Please design the front of a small drawer that runs in a hole 306 mm wide and 62 mm high. The hole keeps its size; the wood's moisture varies between 8 and 12%.

From the middle of the lower edge: the drawer's sides are 9 mm thick and end flush with the front's ends. Each has a tenon 5 mm thick, 29 mm high and 7.8 mm long, centred 36.5 mm up and 146 mm out. Two pegs of 3 x 30 mm lock each tenon; they are driven in from the front's ends, 27.8 and 45.2 mm up and 4 mm from its inner face. The drawer bottom is 6 mm thick, with its underside 6 mm up. Two stops behind the front stand 4 mm high.

The pull hangs on two M4 studs, 19 mm out and 41 mm up, and may be tugged with 200 N. Its nuts and washers take 4.5 mm and have to lie below the inner face. Contents are 3 kg. The drawer shows when the cupboard is open, so it should look as good as the chest's outside. 240 a year.

Thickness is the question here, since wood in front is length lost inside. 12 mm of cherry is enough: the 8 mm mortises leave 4 mm, and the nuts, sunk 7 mm in 13 mm bores, leave 5 mm. A 200 N tug tries to push each washer through that: 100 / (π x 9 x 5) = 0.7 MPa in shear.

The front is 305 x 61 mm. Across the grain it grows 61 x 0.26% x 4 = 0.6 mm, within the 1 mm above it.

It is sawn, then routed from behind and drilled. The mortises have round ends and keep nearly 4 mm of wood at the top edge. The groove for the bottom is 4.5 mm deep and lies 6 mm up, so that a solid lip meets the stops. The front edges are rounded to 3 mm, and the face is lacquered.

The model, in OpenSCAD:

```openscad
// Small front.

$fn = 96;

HEIGHT = 500;
BOARD = 21;
SHELF_TOP = 195;
FIT = 0.2;  // play in glued joints
CORNER_R = 3.5;  // radius of routed corners
PEG_ROOM = 2;
CEILING = HEIGHT - BOARD;
CUPBOARD_H = CEILING - SHELF_TOP;
NEST_W = 306;
NEST_SHELF = 12;
NEST_PITCH = (CUPBOARD_H + NEST_SHELF) / 4;
PLAY = 1;
THIN = 6;  // the bottom
LIP = 6;  // the wood under its groove
WEB = 4;  // the wood over a mortise
PEG_D = 3;
PEG_L = 30;
PEG_PITCH = 0.6;  // two pegs lock each tenon; their pitch is a share of its height

width = NEST_W - PLAY;
height = NEST_PITCH - NEST_SHELF - PLAY;
front = 12;
side = 9;
tenon = 8;
tenon_t = 5;
ease = 3;
post_x = 19;
post_z = 41;

STUD_HOLE = 4.5;
NUT_BORE = 13;
NUT_SINK = 7;

tenon_z = (height + LIP + THIN) / 2;
tenon_height = height - LIP - THIN - 2 * (WEB + CORNER_R) - tenon_t;

eps = 0.01;

// A front or back, mortised for the sides and grooved for the bottom.
module drawer_end() {
    difference() {
        eased_board();
        mortises();
        groove();
        tenon_pegs();
    }
}

// The board, with the four edges of its face at y = 0 rounded.
module eased_board() {
    intersection() {
        translate([-width / 2, 0, -eps])
            linear_extrude(height + 2 * eps)
                eased_profile(width);
        rotate([0, -90, 0])
            linear_extrude(width + 2 * eps, center = true)
                eased_profile(height);
    }
}

module eased_profile(length) {
    hull() {
        for (x = [ease, length - ease])
            translate([x, ease]) circle(ease);
        translate([0, ease]) square([length, front - ease]);
    }
}

// Sinks an outline, drawn in x and z, into the back of the board.
module sink(depth) {
    translate([0, front + eps, 0])
        rotate([90, 0, 0])
            linear_extrude(depth + eps)
                children();
}

module mortises() {
    for (s = [-1, 1])
        sink(tenon)
            translate([s * (width - 2 * side + tenon_t) / 2, tenon_z])
                hull()
                    for (t = [-1, 1])
                        translate([0, t * (tenon_height / 2 + CORNER_R)])
                            circle(d = tenon_t + FIT);
}

module groove() {
    sink(side / 2)
        translate([0, LIP + (THIN + FIT) / 2])
            offset(r = CORNER_R / 2) offset(delta = -CORNER_R / 2)
                square([width - side + PLAY, THIN + FIT], center = true);
}

// The holes for the pegs in both ends of a front or back.
module tenon_pegs() {
    for (m = [0, 1], s = [-1, 1])
        mirror([m, 0, 0])
            translate([-width / 2 - eps, front - tenon / 2,
                       tenon_z + s * PEG_PITCH * tenon_height / 2])
                rotate([0, 90, 0])
                    cylinder(d = PEG_D, h = PEG_L + PEG_ROOM + eps);
}

// The counterbored holes for the studs and nuts of the posts.
module post_holes() {
    for (s = [-1, 1])
        translate([s * post_x, 0, post_z]) {
            sink(front + eps) circle(d = STUD_HOLE);
            sink(NUT_SINK) circle(d = NUT_BORE);
        }
}

difference() {
    drawer_end();
    post_holes();
}
```
